- Trims the gap between a mower's LiDAR dome and the cowl round it.
- Datum: the dome's axis; z 0 is the floor of the cowl's recess.
- The recess is 82.3 across and about 1 deep. A hole 67 across goes on down through the cowl.
- The dome is a sphere of radius 31 with its centre at z -5.5. It belongs to another assembly, may sit 0.5 off centre and must never be touched.
- The scanner looks out above: stay below z 3.
- Hose jets, sun, frost; no load but fingers and a cleaning cloth.
- Mid-grey, 40,000 a year.

Without a ring, 3 mm stay open round the dome. The ring may close most of that, but not all, since the dome can sit 0.5 mm off centre.

Its bore has a radius of 31.6 mm at the lower end, where the dome is widest at 30.85 mm. That leaves 0.75 mm, so the dome stays free at its worst place. Higher up the gap grows to over 1 mm.

The ring is a flat flange, 82 mm across and up to 1.8 mm thick, with a skirt 2.5 mm deep. The skirt fits the cowl's hole with 0.1 mm all round and centres the ring, while the flange gives a broad face for bonding into the recess; screws would need more height than the view allows. The upper edges are bevelled, so that a cloth doesn't catch.

ASA, injection moulded, keeps its grey outdoors. The section draws along the axis in a plain two-part mould.

CAD program (CadQuery, mm):

```python
"""LiDAR ring."""

import cadquery as cq

DOME_R = 31
RING_D = 82
RING_SKIRT = 2.5


result = (
    cq.Workplane("XZ")
    .polyline([
        (DOME_R + 0.6, -RING_SKIRT),
        (DOME_R + 2.3, -RING_SKIRT),
        (DOME_R + 2.4, 0),
        (RING_D / 2, 0),
        (RING_D / 2, 1),
        (RING_D / 2 - 0.6, 1.6),
        (DOME_R + 1.2, 1.8),
        (DOME_R + 0.7, 1),
    ])
    .close()
    .revolve(360, (0, 0, 0), (0, 1, 0))
)
```
